Under the access hatch of a load deck we need something for the cover to close on. Datum is the hatch's centre, x across, y along. Two rails run along y with inner faces at x = -240 and +240 and top corners rounded to 3 mm. Cross members have their faces at y = -170 and +157. Your top must be level with the rails' tops, because a 10 mm wide sealing bead under the deck sheet runs over both.

The cover is 284 x 274 mm with four M6 screws at x and y of plus and minus 119. A foam seal lies between cover and ledge and pushes with about 20 kPa. Leave at least 230 mm clear through the middle, each way, for hands and fuses. Nobody stands on the cover. It sits outdoors in rain. 200 a year.

A flat 2 mm sheet of S235, laser-cut and welded in between the rails, closes the whole bay and gives seal and bead one continuous surface. It measures 480.3 x 327 mm. The extra 0.3 across lets its edges reach into the rails' rounded corners, where the weld goes.

The sheet can be thin because the forces close on themselves: the screws pull up right beside the foam that pushes down. The opening is 266 x 256, which with its broken edge leaves an 8.7 mm flat seat under the cover's straight edges. That is too narrow for the screws, so the opening's corners have a radius of 85. This leaves about 14 mm of metal between each screw's hole and the opening. The holes are 9 mm, for closed-end rivet nuts, since 2 mm is too thin to tap and an open thread would let rain through.

The laser leaves the opening's edges sharp, and hands pass them on the way to the fuses. So both edges, upper and lower, are broken by 0.3 mm all round before the sheet is welded in.

CAD program (OpenSCAD, mm):

```openscad
// Hatch ledge.

$fn = 192;

SIDES = [-1, 1];  // left, right
RAIL = 30;
END_RAIL_Y = 632;
RIM_X = 255;  // centre lines of the two rails beside the hatch
DECK_RIB_Y = [-275, -80, 115, 305];
WING_RIB_Y = [for (i = [0 : 2 : len(DECK_RIB_Y) - 1]) DECK_RIB_Y[i]];
HATCH_Y = -447;
HATCH_SCREWS = [for (a = SIDES, b = SIDES) [a * 119, b * 119]];
LEDGE_T = 2;  // level with the rim rails
LEDGE_OPENING = [266, 256, 85];  // width, length, corner radius
RIVET_HOLE = 9;
EDGE_BREAK = 0.3;  // on the opening's edges, which hands pass
LEDGE_FROM = -END_RAIL_Y + RAIL / 2;
LEDGE_TO = WING_RIB_Y[0] - RAIL / 2;
eps = 0.01;

// The opening's outline, grown by grow1 at the bottom and grow2 at the top
module opening(h, grow1 = 0, grow2 = 0) {
    r = LEDGE_OPENING[2];
    hull()
        for (a = SIDES, b = SIDES)
            translate([a * (LEDGE_OPENING[0] / 2 - r), b * (LEDGE_OPENING[1] / 2 - r), 0])
                cylinder(h = h, r1 = r + grow1, r2 = r + grow2);
}

// Chamfer on the opening's edge at z = 0
module edge_break() {
    translate([0, 0, -eps])
        opening(EDGE_BREAK + 2 * eps, EDGE_BREAK + eps, -eps);
}

module ledge() {
    width = 2 * RIM_X - RAIL + 0.3;  // into the rails' round corners
    difference() {
        translate([-width / 2, LEDGE_FROM - HATCH_Y, 0])
            cube([width, LEDGE_TO - LEDGE_FROM, LEDGE_T]);

        translate([0, 0, -1])
            opening(LEDGE_T + 2);
        edge_break();
        translate([0, 0, LEDGE_T])
            mirror([0, 0, 1])
                edge_break();

        for (p = HATCH_SCREWS)
            translate([p[0], p[1], -1])
                cylinder(h = LEDGE_T + 2, d = RIVET_HOLE);
    }
}

ledge();
```
